A drive wheel's gear case is carried on the front of a rocking, welded steel frame. This piece joins the two. Heights are from the axle, widths from the case's inner side, outward.

- Case end: 44 mm wide and 110 mm high. Its upper and lower corners are rounded by 12 mm, so the flat is 86 mm high. M8 threads at widths 11 and 33, heights ±33. Dowel holes of 5 mm at width 22, heights ±20.
- Frame: two upright 15 mm plates behind, welded on. One lies from -15 to 0 and reaches from -40 to +5 high. The other lies from 83 to 98 and reaches from -40 to +25.
- The vehicle's floor lies 49 mm below the axle, and the frame rocks 2.5° over it.
- Load at the joint: 325 N m, tipping the case up or down.
- The same piece should serve left and right.
- 400 a year.

This is a plate that spreads the case's moment to two frame plates 98 mm apart. The two rows of screws are 66 mm apart, so each row carries 325 / 0.066 = 4.9 kN. Half the plate acts as a strip between the frame plates and sees 4,900 x 29.5 x 68.5 / 98 = 101,000 N mm. At 15 mm thick, less a 9 mm hole, its section is 1,275 mm³ and the stress about 80 MPa. The upper row also stands up to 28 mm above the frame plates, which adds 4,900 x 28 / 4,240 = 32 MPa. S355 leaves a wide margin, also beside the welds.

The width of 113 mm ends flush with both frame plates. The height is 86 mm, centred on the axle. That leaves 6 mm over the floor for the rocking, and a ledge below the frame plates for the weld. All holes are symmetric about the axle's height, so the plate given half a turn fits the other side.

The outline is laser-cut. The four 9 mm holes are drilled and the two dowel holes reamed on the mill, because they set the wheel's place.

The model, in CadQuery:

```python
"""Bogie flange, drawn as it sits on the left side. x runs outward from the vehicle's middle, and the case's inner side lies at x = 120.
y runs back and z up from the pivot that the frame rocks on, and the axle's height is z = 15."""

import cadquery as cq

CLEAR = {3: 3.4, 4: 4.5, 5: 5.5, 6: 6.6, 8: 9, 10: 11, 12: 13}
PRESS = 0.02
AXLE_Y = 760
WHEEL_D = 150
CASE_Z = 120
CASE_T = 44
CASE_END = 100
DOWEL_D = 5
END_SCREWS, END_DOWELS = [(y, z) for y in (-33, 33) for z in (11, 33)], [(y, CASE_T / 2) for y in (-20, 20)]  # heights from the axle and widths from the case's inner side; both ends of the case have these holes, so that it serves left and right
PIVOT_Y = 910
PIVOT_Z = 60
BOGIE_T, WEB_X, BEAM_OUT = 15, 105, 218
BOGIE_FACE = AXLE_Y + CASE_END - PIVOT_Y
BOGIE_FLANGE_HALF = 43

AXLE_Z = WHEEL_D / 2 - PIVOT_Z
BOGIE_FLANGE_HOLES = [(z, y) for y, z in END_SCREWS]
BOGIE_DOWELS = [(z, y) for y, z in END_DOWELS]

flange = (
    cq.Workplane("XY", origin=(WEB_X, BOGIE_FACE, AXLE_Z - BOGIE_FLANGE_HALF))
    .box(BEAM_OUT - WEB_X, BOGIE_T, 2 * BOGIE_FLANGE_HALF, centered=False)
    .copyWorkplane(cq.Workplane("XZ", origin=(CASE_Z, BOGIE_FACE, AXLE_Z)))
    .pushPoints(BOGIE_FLANGE_HOLES)
    .hole(CLEAR[8])
    .copyWorkplane(cq.Workplane("XZ", origin=(CASE_Z, BOGIE_FACE, AXLE_Z)))
    .pushPoints(BOGIE_DOWELS)
    .hole(DOWEL_D - PRESS)
)

result = flange
```
